This plate joins a spindle's motor to its gear case and keeps the gear grease out of the motor. Stations run back from the gear case's end face. The case offers a 47 mm bore, free for 3.7 mm in front of that face, and four M3 threads at radius 26 mm on the diagonals. An end washer 41.7 mm across backs on to the plate at 0.5 mm. A 10 x 17 x 3 shaft seal ends at 10 mm, and a 22 mm bearing begins at 16 mm. The motor's front shield has a 27.95 mm hub and seats at 21 mm; four M3 x 16 screws from the grease side, at radius 17 mm on the diagonals, reach threads at 23 to 27.5 mm. A cable cover's M3 post stands on one side at 6 mm, 24 mm from the axis. Loads: 6.1 N m torque, 25 N m bending. Yearly need: 800.

Two screw circles and three concentric seats must share one small block. I turn it from C45, so that pilot, seal seat and hub bore follow one axis, then mill it to 48 mm square and black it.

A 46.95 mm pilot, 3 mm long, centres it in the gear case. Inside, a 42 mm recess takes the end washer, a 17 mm bore the seal, and a 2 mm web forms the seal's shoulder. A 28 mm bore at the back takes the shield's hub.

The M3 screws to the motor sit in 6 mm counterbores, 12 mm behind the joint face, so their heads stay below the washer and can be sealed. The outer screws enter from behind. Notches 9 mm wide in the corners take their heads and leave 11 mm of metal to clamp.

Under the bending load, tilting about one flat, each far screw takes about 25,000 / (2 × 42.4) = 295 N, well within an M3.

CAD program (FreeCAD, mm):

```python
"""Motor plate. Its z runs back from the pilot's front end, 3 mm in front of the gear case's end face.
Names that end in _Z are stations along the whole spindle, where that end face is at 118."""

import FreeCAD as App
import Part
from FreeCAD import Vector
from math import cos, hypot, radians, sin

PITCH = {2: 0.4, 2.5: 0.45, 3: 0.5, 4: 0.7, 5: 0.8, 8: 1.25}
CLEAR = {2: 2.2, 2.5: 2.9, 3: 3.4, 4: 4.5}
PLAY = 0.05  # of a spigot in its bore, off the spigot
LEAD = 0.5  # lead-in chamfer
BREAK = 0.3  # broken edge
COUNTERBORE_D = 6
BUSH_BORE = 47
CASE_END_Z = 118
CORNER_D = 58
MOTOR_SCREW_R = 26
MOTOR_PILOT_Z, PLATE_END_Z, PLATE_FLATS, NOTCH_Z, NOTCH_R = 115, 139, 48, 129, 4.5
RECESS_D, RECESS_Z, MOTOR_SEAL_Z, PLATE_WEB_T = 42, 118.5, 128, 2  # the rear end washer's seat, and the seal's shoulder
TIE_R = 17
TIE_Z = 130
MOTOR_SEAL = (10, 17, 3)
FRONT_BEARING = (10, 22, 6)
FRONT_BEARING_Z = 134
HUB_D = 28
DUCT_SCREW_Z = 124
X, Z = Vector(1, 0, 0), Vector(0, 0, 1)


def polar(r, turn, z=0):
    return Vector(r * cos(radians(turn)), r * sin(radians(turn)), z)


def circle_of(r, count, first=0):
    return [polar(r, first + k * 360 / count) for k in range(count)]


def drilled(point, way, d, depth):
    return Part.makeCylinder(d / 2, depth, point, way)


def tap_drill(d):
    return round(d - PITCH[d], 2)


def tapped(point, way, d, depth):
    """A blind thread, drilled two pitches deeper."""
    return [drilled(point, way, d, depth), drilled(point, way, tap_drill(d), depth + 2 * PITCH[d])]


def corners(profile):
    """The (diameter, z) points of a turned profile. A third number chamfers that corner."""
    points = []
    for k, (d, z, *size) in enumerate(profile):
        if not size:
            points.append((d, z))
            continue
        for other in (profile[k - 1], profile[(k + 1) % len(profile)]):
            run = hypot((other[0] - d) / 2, other[1] - z)
            points.append((d + (other[0] - d) / run * size[0], z + (other[1] - z) / run * size[0]))
    return points


def half_section(outside, inside):
    """The face of a round piece, from its outside and its bore, both listed along z."""
    points = [Vector(d / 2, 0, z) for d, z in corners(outside + inside[::-1])]
    return Part.Face(Part.makePolygon(points + points[:1]))


MOTOR_SCREWS = circle_of(MOTOR_SCREW_R, 4, 45)
MOTOR_PLATE_L = PLATE_END_Z - MOTOR_PILOT_Z
MOTOR_PLATE_OUT = [(BUSH_BORE - PLAY, 0, LEAD), (BUSH_BORE - PLAY, CASE_END_Z - MOTOR_PILOT_Z), (CORNER_D, CASE_END_Z - MOTOR_PILOT_Z, BREAK), (CORNER_D, MOTOR_PLATE_L)]
MOTOR_PLATE_IN = [(d, z - MOTOR_PILOT_Z, *edge) for d, z, *edge in (
    (RECESS_D, MOTOR_PILOT_Z, LEAD), (RECESS_D, RECESS_Z), (MOTOR_SEAL[1], RECESS_Z, LEAD), (MOTOR_SEAL[1], MOTOR_SEAL_Z), (MOTOR_SEAL[0] + 3, MOTOR_SEAL_Z), (MOTOR_SEAL[0] + 3, MOTOR_SEAL_Z + PLATE_WEB_T),
    (FRONT_BEARING[1] - 3, MOTOR_SEAL_Z + PLATE_WEB_T), (FRONT_BEARING[1] - 3, FRONT_BEARING_Z), (HUB_D, FRONT_BEARING_Z), (HUB_D, PLATE_END_Z, LEAD))]
TIES, DUCT_SCREW_DEPTH = circle_of(TIE_R, 4, 45), 6


def corner_notches():
    """Round-ended notches, open outwards."""
    x, z = MOTOR_SCREW_R + 1 + NOTCH_R - NOTCH_R, NOTCH_Z - MOTOR_PILOT_Z
    a, b = Vector(x, NOTCH_R, z), Vector(x, -NOTCH_R, z)
    end = Part.Arc(a, Vector(x - NOTCH_R, 0, z), b).toShape()
    sides = Part.makePolygon([b, b + X * (2 * NOTCH_R), a + X * (2 * NOTCH_R), a])
    notch = Part.Face(Part.Wire([end] + sides.Edges)).extrude(Z * (PLATE_END_Z - NOTCH_Z))
    return [notch.rotated(Vector(0, 0, 0), Z, 45 + k * 90) for k in range(4)]


plate = half_section(MOTOR_PLATE_OUT, MOTOR_PLATE_IN).revolve(Vector(0, 0, 0), Z, 360)
plate = plate.common(Part.makeBox(PLATE_FLATS, PLATE_FLATS, MOTOR_PLATE_L, Vector(-PLATE_FLATS / 2, -PLATE_FLATS / 2, 0)))
plate = plate.cut(corner_notches())
plate = plate.cut([drilled(p, Z, CLEAR[3], MOTOR_PLATE_L) for p in MOTOR_SCREWS])
plate = plate.cut([drilled(p, Z, COUNTERBORE_D, TIE_Z - MOTOR_PILOT_Z) for p in TIES])
plate = plate.cut([drilled(p, Z, CLEAR[3], MOTOR_PLATE_L) for p in TIES])
plate = plate.cut(tapped(polar(PLATE_FLATS / 2, 0, DUCT_SCREW_Z - MOTOR_PILOT_Z), -X, 3, DUCT_SCREW_DEPTH))

result = plate.removeSplitter()
Part.show(result)
```
